A small chiller cabinet needs its back and left end closed after the tank and fan have gone in from the rear. Datum: front lower corner at the electrical end; x to the rear, y along, z up.

- Outer faces at x = 178 and y = 381 mm; the top sheet's underside is at z = 304.
- Neighbours behind the back have 3.2 mm pilots for 4.2 mm screws at (y, z): (38, 6.5), (190.5, 6.5), (343, 6.5), (248, 77), (248, 244), (79, 214), (221, 214), (38, 296.5), (343, 296.5).
- The same behind the left end, at x = 30 and 148, z = 6.5 and 296.5.
- A removable end panel, inner face at y = 1, screws to this part at x = 169, z = 78 and 234.
- The front sheet, inner face at x = 1, overlaps the left front corner.
- The floor's top is at z = 17; flanges hang from the top down to z = 291.
- Indoors, sometimes damp. 2,000 a year.

One folded piece can close both faces, which saves a corner joint and its screws. I use 1 mm galvanised steel, laser cut and bent on the press brake with 1 mm inside radii. It needs no paint indoors.

The walls run from z = 0 to 303, just under the top sheet. Thirteen 5.2 mm holes give the 4.2 mm screws 1 mm of play, to take up folding errors across the neighbours.

At the electrical end an 18 mm flange turns in at y = 1 and carries two 3.2 mm pilots for the end panel. It runs from z = 18 to 290, so it clears the floor and the top's hanging flanges by 1 mm each.

At the left front corner a 14 mm flange tucks behind the front sheet. It closes the corner and stiffens the wall's free edge without more screws.

The part in OpenSCAD (millimetres):

```openscad
// Rear and left panel.

$fn = 96;

DEPTH = 178;
LENGTH = 381;
HEIGHT = 305;
T = 1;
DECK = 17;
BASE_SCREW_Z = 6.5;
FLANGE = 18;
TOP_FLANGE = 14;
END_BEND = 3 * T; // y at which the end flanges leave their panels
// for No. 8 tapping screws, which are made for sheet of this thickness
CLEAR = 5.2;
PILOT = 3.2;
TOP_SCREW_Z = 296.5;
LEFT_SCREW_XS = [30, DEPTH - 30];
BASE_SCREW_YS = [38, LENGTH / 2, LENGTH - 38];
SIDE_SCREW_ZS = [78, 234];
PARTITION_Y = 259;
PARTITION_FLANGE = 22;
PARTITION_SCREW_ZS = [77, 244];
POT_X = 100;
MOTOR_AT = [POT_X, 150, 256];
BAFFLE_Z = 224;
ORIFICE_D = 124;
GATE_LAP = 18; // a plate behind this panel runs this far past the fan's opening on each side; its two screws stand midway
eps = 0.01;

END_SCREWS = [for (z = SIDE_SCREW_ZS) [DEPTH - FLANGE / 2, z]];
GATE_SCREWS = [for (s = [-1, 1]) [MOTOR_AT[1] + s * (ORIFICE_D + GATE_LAP) / 2, BAFFLE_Z - 10]];
REAR_SCREWS = concat(
    [for (y = BASE_SCREW_YS) [y, BASE_SCREW_Z]],
    [for (z = PARTITION_SCREW_ZS) [PARTITION_Y - PARTITION_FLANGE / 2, z]],
    [for (i = [0, 2]) [BASE_SCREW_YS[i], TOP_SCREW_Z]],
    GATE_SCREWS
);
LEFT_SCREWS = [for (x = LEFT_SCREW_XS, z = [BASE_SCREW_Z, TOP_SCREW_Z]) [x, z]];

// Upright sheet with one bend; points are the start, corner and end of its outer face.
module bent_sheet(span, points, t = T) {
    start = points[0];
    corner = points[1];
    end = points[2];
    to_start = (start - corner) / norm(start - corner);
    to_end = (end - corner) / norm(end - corner);
    centre = corner + 2 * t * (to_start + to_end);
    steps = ceil($fn / 4);
    arc = [for (i = [0 : steps]) let (a = 90 * i / steps) -cos(a) * to_end - sin(a) * to_start];

    translate([0, 0, span[0]])
        linear_extrude(height = span[1] - span[0])
            polygon(concat(
                [start],
                [for (p = arc) centre + 2 * t * p], // outside
                [end, end + t * to_start],
                [for (i = [steps : -1 : 0]) centre + t * arc[i]], // inside
                [start + t * to_end]
            ));
}

top = HEIGHT - 2 * T;

module panel() {
    bent_sheet([0, top], [[3 * T, LENGTH], [DEPTH, LENGTH], [DEPTH, END_BEND]]);
    bent_sheet([DECK + T, top], [[T, LENGTH - TOP_FLANGE], [T, LENGTH], [10, LENGTH]]);
    bent_sheet([DECK + T, HEIGHT - TOP_FLANGE - T], [[DEPTH, 10], [DEPTH, T], [DEPTH - FLANGE, T]]);
}

module rear_holes() {
    for (p = REAR_SCREWS)
        translate([DEPTH - T - eps, p[0], p[1]])
            rotate([0, 90, 0])
                cylinder(h = T + 2 * eps, d = CLEAR);
}

module left_holes() {
    for (p = LEFT_SCREWS)
        translate([p[0], LENGTH + eps, p[1]])
            rotate([90, 0, 0])
                cylinder(h = T + 2 * eps, d = CLEAR);
}

module end_holes() {
    for (p = END_SCREWS)
        translate([p[0], 0, p[1]])
            rotate([-90, 0, 0])
                cylinder(h = 3, d = PILOT);
}

difference() {
    panel();
    rear_holes();
    left_holes();
    end_holes();
}
```
